- Pressure housing of a pneumatic valve actuator: two pistons move apart and together in it and turn an upright shaft.
- Datum: centre of the valve mounting face; y along the bore, z up, mm.
- Pistons: bore Ø75 at z 50, 140 long.
- Valve: spigot Ø55 x 3, four M8 on Ø70.
- Shaft, entering from below: Ø38 seat under the bore; above it a Ø28 bush, its Ø35 flange seated at z 85; Ø22.5 seal bore, z 95.3 to 100.
- Solenoid valve, +x side: G1/4 ports at y ±12, z 28.5; M5 for its screws at y -12, z 44.5 and y 12, z 12.5; two more M5 at y 0, z 12.5 and 44.5. The port at y -12 feeds the middle of the bore, the other both ends.
- Two M10 stop screws from -x: y ±19.5, z 75, 7.1 kN each.
- End caps: four M6 on 53 x 87; each cap is hollow from the bore out to x 29.5, z 19.5, and so lets air across. Top: four M5 on 30 x 80.
- 10 bar; damp, -20 to 80 °C.
- 10,000 a year.

The bore, the valve's pad and the metal for the stop screws can all run the whole length, so I extrude the section in 6063-T6 and saw it to length; 10,000 a year pays for the die. The section brings the valve pad, a rib for the stop screws and a 4.5 mm air duct beside the bore. The second port reaches both ends through this duct, by a 4 mm hole slanted at 27 degrees. The first port goes straight into the bore.

The plain side wall is 4 mm thick beside the bore's middle, where 10 bar gives 1.0 × 37.5 / 4 = 9.4 MPa. Top and bottom are 12.5 mm thick, because they hold the shaft's bearings and seals. The rib stands out to x -44 and leaves 16 mm of thread on the axis of each stop screw.

Bores that seals enter have 30 degree lead-ins. The bore is honed, and the body is anodised against damp and wear.

The part in CadQuery (millimetres):

```python
"""Body."""

from math import cos, radians, sin, tan
import cadquery as cq

G14 = 13.16  # G1/4
PITCH = {5: 0.8, 6: 1, 8: 1.25, 10: 1.5, G14: 1.337}
CORE = {5: 4.2, 6: 5, 8: 6.8, 10: 8.5, G14: 11.8}  # tap drills
DRILL_POINT = 140
LENGTH, HEIGHT, WAIST, FLANK = 140, 100, 41.5, 11
AXIS_Z, END_Y = HEIGHT / 2, LENGTH / 2
BORE, LEAD_IN = 75, (0.8, 0.8 / tan(radians(30)))  # with a 30 degree lead-in for the seals
PAD_X, PAD_HEIGHT, PORT_Z = 52.5, 45, 28.5
PORT_THREAD, PORT_PITCH, NAMUR_ROWS = 13, 24, 32  # NAMUR pad with G1/4 ports
PORTS = [(-PORT_PITCH / 2, 0), (PORT_PITCH / 2, 0)]  # A, B
NAMUR_HOLES = [(-PORT_PITCH / 2, NAMUR_ROWS / 2), (0, NAMUR_ROWS / 2), (0, -NAMUR_ROWS / 2), (PORT_PITCH / 2, -NAMUR_ROWS / 2)]
TOP_HOLES, M5_THREAD = (30, 80), 8  # VDI/VDE 3845
F07_CIRCLE, F07_THREAD, F07_RECESS = 70, 12, (55, 3)  # ISO 5211 F07
CAP_HOLES, CAP_THREAD = (53, 87), 14
DUCT, DUCT_X, DUCT_Z = 4.5, 29.5, 19.5  # carries the air from port B to both ends
FEED, FEED_A_DEPTH, FEED_B_SLANT = 4, 25, 27  # drilled from the floors of the ports
LOWER_BORE, SEAL_BORE, SPOT_FACE, SPOT_Z, UPPER_SEAT_Z = 38, 22.5, 37, 85, 95.3  # seats of the pinion
UPPER_BORE = 28
STOP_X, STOP_Y, STOP_Z, STOP_RIB, STOP_THREAD = -44, 19.5, 75, 24, 24  # side stops, in a rib along the rear flank
BASE_FACE = cq.Plane((0, 0, 0), (1, 0, 0), (0, 0, -1))
PAD_FACE = cq.Plane((PAD_X, 0, PORT_Z), (0, 1, 0), (1, 0, 0))
STOP_FACE = cq.Plane((STOP_X, 0, STOP_Z), (0, 1, 0), (-1, 0, 0))
ENDS = [cq.Plane((0, side * END_Y, AXIS_Z), (1, 0, 0), (0, side, 0)) for side in (-1, 1)]
FEED_B = cq.Plane((DUCT_X, PORTS[1][0], DUCT_Z), normal=(cos(radians(FEED_B_SLANT)), 0, sin(radians(FEED_B_SLANT))))


def slope(angle):
    return tan(radians(angle))


def turned(points):
    """The solid that an outline of (radius, z) sweeps about Z."""
    return cq.Workplane("XZ").polyline(points).close().revolve(360, (0, 0), (0, 1))


def drill_depth(size, thread):
    return round(thread + 2.2 * PITCH[size], 1)


def tapped_holes(places, size, thread, sink=0.3):
    """Countersunk, tapped blind holes that go down from the places on a workplane."""
    major, core, depth = size / 2, CORE[size] / 2, drill_depth(size, thread)
    hole = turned([(0, 0), (major + sink, 0), (major, -sink), (major, -thread), (core, -thread), (core, -depth), (0, -depth - core / slope(DRILL_POINT / 2))]).val()
    return places.eachpoint(lambda loc: hole.moved(loc), True)


def mouth(bore, z):
    """The lead-in of a bore that rises from z, as (radius, z)."""
    return [(bore / 2 + LEAD_IN[0], z), (bore / 2, z + LEAD_IN[1])]


def barrel():
    """The section that body and caps share, extruded: flat top and base, flanks tangent to a round waist."""
    top = WAIST / cos(radians(FLANK)) - AXIS_Z * slope(FLANK)
    x, y = WAIST * cos(radians(FLANK)), WAIST * sin(radians(FLANK))
    return (
        cq.Workplane("XZ", origin=(0, END_Y, AXIS_Z))
        .moveTo(-top, -AXIS_Z)
        .lineTo(top, -AXIS_Z)
        .lineTo(x, -y)
        .threePointArc((WAIST, 0), (x, y))
        .lineTo(top, AXIS_Z)
        .lineTo(-top, AXIS_Z)
        .lineTo(-x, y)
        .threePointArc((-WAIST, 0), (-x, -y))
        .close()
        .extrude(LENGTH)
        .edges("|Y and (>Z or <Z)")
        .fillet(1.2)
    )


# Barrel with the air pad and the rib of the side stops
pad = cq.Workplane().box(PAD_X / 2, LENGTH, PAD_HEIGHT).translate((PAD_X * 3 / 4, 0, PORT_Z))
rib = cq.Workplane().box(WAIST / 2, LENGTH, STOP_RIB).translate((STOP_X + WAIST / 4, 0, STOP_Z))
body = barrel().union(pad).union(rib)
for z, root_radius in ((PORT_Z + PAD_HEIGHT / 2, 2.5), (PORT_Z - PAD_HEIGHT / 2, 1.5), (STOP_Z + STOP_RIB / 2, 1.5), (STOP_Z - STOP_RIB / 2, 1.5)):
    for index, radius in ((0, root_radius), (-1, 2)):  # root, corner
        edges = body.edges("|Y").filter(lambda e: abs(e.Center().z - z) < 0.01).sort(lambda e: abs(e.Center().x))
        body = edges[index].fillet(radius)

# Bore and duct
lead_in = mouth(BORE, -END_Y)
bore = (
    cq.Workplane("XY", origin=(0, 0, AXIS_Z))
    .polyline([(0, -END_Y), *lead_in, *[(r, -y) for r, y in reversed(lead_in)], (0, END_Y)])
    .close()
    .revolve(360, (0, 0), (0, 1))
)
duct = cq.Workplane("XZ", origin=(DUCT_X, END_Y, DUCT_Z)).circle(DUCT / 2).extrude(LENGTH)
body = body.cut(bore).cut(duct)
for end in ENDS:
    body = body.cut(tapped_holes(cq.Workplane(end).rarray(*CAP_HOLES, 2, 2), 6, CAP_THREAD))

# Pinion seats and valve flange
recess, floor = F07_RECESS
body = body.cut(turned([(0, 0), (recess / 2, 0), (recess / 2, floor), *mouth(LOWER_BORE, floor), (LOWER_BORE / 2, AXIS_Z), (SPOT_FACE / 2, AXIS_Z), (SPOT_FACE / 2, SPOT_Z),
                        *mouth(UPPER_BORE, SPOT_Z), (UPPER_BORE / 2, UPPER_SEAT_Z), *mouth(SEAL_BORE, UPPER_SEAT_Z), (SEAL_BORE / 2, HEIGHT), (0, HEIGHT)]))
body = body.cut(tapped_holes(cq.Workplane(BASE_FACE).polarArray(F07_CIRCLE / 2, 45, 360, 4), 8, F07_THREAD))
body = body.cut(tapped_holes(cq.Workplane("XY", origin=(0, 0, HEIGHT)).rarray(*TOP_HOLES, 2, 2), 5, M5_THREAD, 0.5))

# Air pad: A feeds the middle of the bore, B the duct
body = body.cut(tapped_holes(cq.Workplane(PAD_FACE).pushPoints(NAMUR_HOLES), 5, M5_THREAD))
body = body.cut(tapped_holes(cq.Workplane(PAD_FACE).pushPoints(PORTS), G14, PORT_THREAD))
body = body.cut(cq.Workplane(PAD_FACE).pushPoints(PORTS[:1]).circle(FEED / 2).extrude(-FEED_A_DEPTH))
body = body.cut(cq.Workplane(FEED_B).circle(FEED / 2).extrude(PAD_X - DUCT_X))

# Side stops
body = body.cut(tapped_holes(cq.Workplane(STOP_FACE).pushPoints([(-STOP_Y, 0), (STOP_Y, 0)]), 10, STOP_THREAD))

result = body
```
